Please design the link that stops a wide cabinet door at 105 degrees, before it swings into its jamb. It must work by itself as the door opens and shuts.

Take the door's hinge axis as datum, with the door shut:
- a pin on the door is 240 mm along and 2 mm behind;
- a pin on the sill is 390 mm along and 20 mm behind.

Both are shoulder screws, 6 mm in diameter with 5 mm under the head, and stand at the same height. The shut link must end within 783 mm of the hinge axis, where the other door's half of the opening begins.

Someone may lean on the open door with 200 N at its handle, 742 mm from the hinge. Indoor use, some resin drips. Two per machine, 240 a year.

The pins are 151.1 mm apart with the door shut and 516.1 mm at 105 degrees. A flat bar that turns on the door's pin and slides on the sill's pin covers that range in one piece. A folding link would need another joint.

The bar has a 6.3 mm hole for the door's pin. Its slot, also 6.3 mm wide, ends at 519.1 mm, exactly where a 6 mm pin touches at 105 degrees. At the shut end the pin keeps 3.3 mm free, so the stay never holds the door ajar.

Leaning on the door gives 148 N·m. The stay pulls 173 mm from the hinge, so it carries 857 N. At 16 × 4 mm, the two strips beside the slot have 38.8 mm², which makes 22 MPa. The 4 mm thickness leaves 1 mm of play under the screw heads.

It is laser cut from S235, so slot and outline come in one cut, and zinc plated because paint would rub off in the slot.

The part in CadQuery (millimetres):

```python
"""Long stay. The origin is on the axis of the door's pin, not the hinge's, at the stay's underside; x runs along the slot and z points up."""

import math
import cadquery as cq

DOOR_T = 20
DOOR_SWING = 105
PIVOT_BACK = 10
PIVOT_D = 6
PIVOT_PLAY = 0.3
STIFFENER_W = 16
STAY_PINS, STAY_BACK, STAY_W, STAY_T = (240, 390), 30, 16, 4  # on leaf and sill, from the pivot


def stay_pins(opened=0):
    """Where the stay lies on its pin in the leaf, which is opened by so many degrees, and on its pin in the sill."""
    angle = math.radians(opened)
    along, depth = STAY_PINS[0], STIFFENER_W / 2 - DOOR_T + PIVOT_BACK
    leaf = (
        along * math.cos(angle) - depth * math.sin(angle),
        along * math.sin(angle) + depth * math.cos(angle),
    )
    sill = (STAY_PINS[1], PIVOT_BACK - STAY_BACK)
    return leaf, sill


shut, opened = (math.dist(*stay_pins(angle)) for angle in (0, DOOR_SWING))
slot = PIVOT_D + PIVOT_PLAY
slot_start, slot_end = shut - slot, opened + PIVOT_D / 2

result = (
    cq.Workplane("XY")
    .center(opened / 2, 0)
    .slot2D(opened + STAY_W, STAY_W)
    .extrude(STAY_T)
    .cut(cq.Workplane("XY").circle(slot / 2).extrude(STAY_T))
    .cut(
        cq.Workplane("XY")
        .center((slot_start + slot_end) / 2, 0)
        .slot2D(slot_end - slot_start, slot)
        .extrude(STAY_T)
    )
)
```
